The right wing of a survey aircraft is closed from two formed skins that meet edge to edge along the leading edge. Something must join them from inside, over the inner third of the span.

- Stations 146 to 577, outward from the aircraft's centre plane; the root rib stands at one end and the next joining piece at the other.
- Leading edge swept back 144 mm in 1,470. Chord 356 mm at the inner end, 300 mm at the outer, section NACA four-digit, 14% thick, with 8 mm of camber at 45% of the chord, skins 0.9 mm.
- Ribs and foam cores begin 11.1 mm behind the leading edge.
- The seam passes 3.6 N of shear per millimetre when the lift motors pitch the wing.
- The skins are lowered and raised onto it during bonding, so it must guide them.
- -20 to 45 °C, 100 a year.

Two edges 0.9 mm thick give almost no area for adhesive, so the joint needs a lap on both sides of the seam. I make the strip a thin C that follows the inside of the nose, with 0.1 mm left for the bond, and open it to the rear.

It reaches back to 11 mm behind the leading edge, just short of the ribs. That gives each skin at least 10 mm of lap, so 3.6 N/mm of shear is about 0.36 MPa in the adhesive. A wall of 0.9 mm, the same as the skins, carries that shear at 4 MPa. A solid nose would only add weight.

The curve tightens toward the outer end as the chord shrinks, so no bent strip or constant profile would fit. Printed in PA12, it takes the exact taper and sweep without tooling. Its round front also centres both skins as they close. Each end stops 0.1 mm short, for adhesive.

The part in CadQuery (millimetres):

```python
"""Right inner nose strip."""

from math import cos, hypot, pi, sqrt
import cadquery as cq

GLUE = 0.1
PLY = 3
HEAVY_PLY = 6
THIN_WALL = 0.9
WING_FOIL = dict(length=1470, sweep=144, root=375, tip=184, thick=0.14, camber=8, edge=1.2)
CAMBER_PEAK = 0.45
ROOT_X, SKIN = 140, 0.9
AILERON = (852, 1438)
FLAP_GAP = 1.5
RIBS = {
    "root": (ROOT_X + HEAVY_PLY / 2, HEAVY_PLY),
    "tip": (AILERON[1] + FLAP_GAP + PLY / 2, PLY),
}
RIB_FACES = {name: (x - t / 2, x + t / 2) for name, (x, t) in RIBS.items()}
NOSE_DEPTH, NOSE_STRIPS = 11, ("inner", "middle", "outer")  # strips lap the skins' seam from inside, back to this depth
CORE_END = 0.9


def steps(a, b, count):
    return [a + (b - a) * k / count for k in range(count + 1)]


def planform(foil, x):
    """Leading edge and chord at a station."""
    share = x / foil["length"]
    return foil["sweep"] * share, foil["root"] + (foil["tip"] - foil["root"]) * share


def ordinate(foil, chord, s, side):
    """NACA four-digit section with a blunt trailing edge: height at the share s of the chord; side 0 is the mean line."""
    half = 5 * foil["thick"] * chord * (0.2969 * sqrt(s) - 0.126 * s - 0.3516 * s ** 2 + 0.2843 * s ** 3 - 0.1036 * s ** 4) + foil["edge"] * s
    reach = CAMBER_PEAK if s < CAMBER_PEAK else 1 - CAMBER_PEAK
    return foil["camber"] * (1 - ((s - CAMBER_PEAK) / reach) ** 2) + side * half


def foil_side(foil, lead, chord, side, wall=0, end=1):
    """Points (y, z) of one side, from the leading edge aft, taken in by a wall, to a share of the chord."""
    points = []
    for t in steps(0, 1, 14):
        s = end * (1 - cos(t * pi / 2))
        y, z = lead + s * chord, ordinate(foil, chord, s, side)
        ny, nz = (side * (ordinate(foil, chord, s + 1e-5, side) - z), -side * 1e-5 * chord) if s else (1, 0)
        size = hypot(ny, nz)
        points.append((y + wall * ny / size, z + wall * nz / size))
    return points


def foil_wire(foil, x, wall=0, end=1):
    upper, lower = (foil_side(foil, *planform(foil, x), side, wall, end) for side in (1, -1))
    points = upper[::-1] + lower[1:]
    return (
        cq.Workplane("YZ", origin=(x, 0, 0))
        .spline(points, parameters=list(range(len(points))))
        .close()
        .val()
    )


def panel(foil, start, stop, wall=0, end=1):
    """The straight part of a wing between two stations."""
    return cq.Workplane(obj=cq.Solid.makeLoft([foil_wire(foil, x, wall, end) for x in steps(start, stop, 2)]))


def behind_nose(depth):
    """All that lies so far behind the leading edge."""
    plane = cq.Plane(
        origin=(0, depth, 0),
        xDir=(WING_FOIL["length"], WING_FOIL["sweep"], 0),
        normal=(-WING_FOIL["sweep"], WING_FOIL["length"], 0),
    )
    return cq.Workplane(plane).rect(4000, 400).extrude(500)


def nose_strip(name):
    """Bonded to the ribs and cores; both skins are closed over it."""
    k = NOSE_STRIPS.index(name)
    start, end = steps(RIB_FACES["root"][1], RIB_FACES["tip"][0], len(NOSE_STRIPS))[k:k + 2]
    return (
        panel(WING_FOIL, start + GLUE, end - GLUE, SKIN + GLUE, CORE_END)
        .cut(behind_nose(NOSE_DEPTH))
        .cut(panel(WING_FOIL, start - 1, end + 1, SKIN + GLUE + THIN_WALL, CORE_END))
    )


piece = nose_strip("inner")

result = piece.mirror("YZ")
```
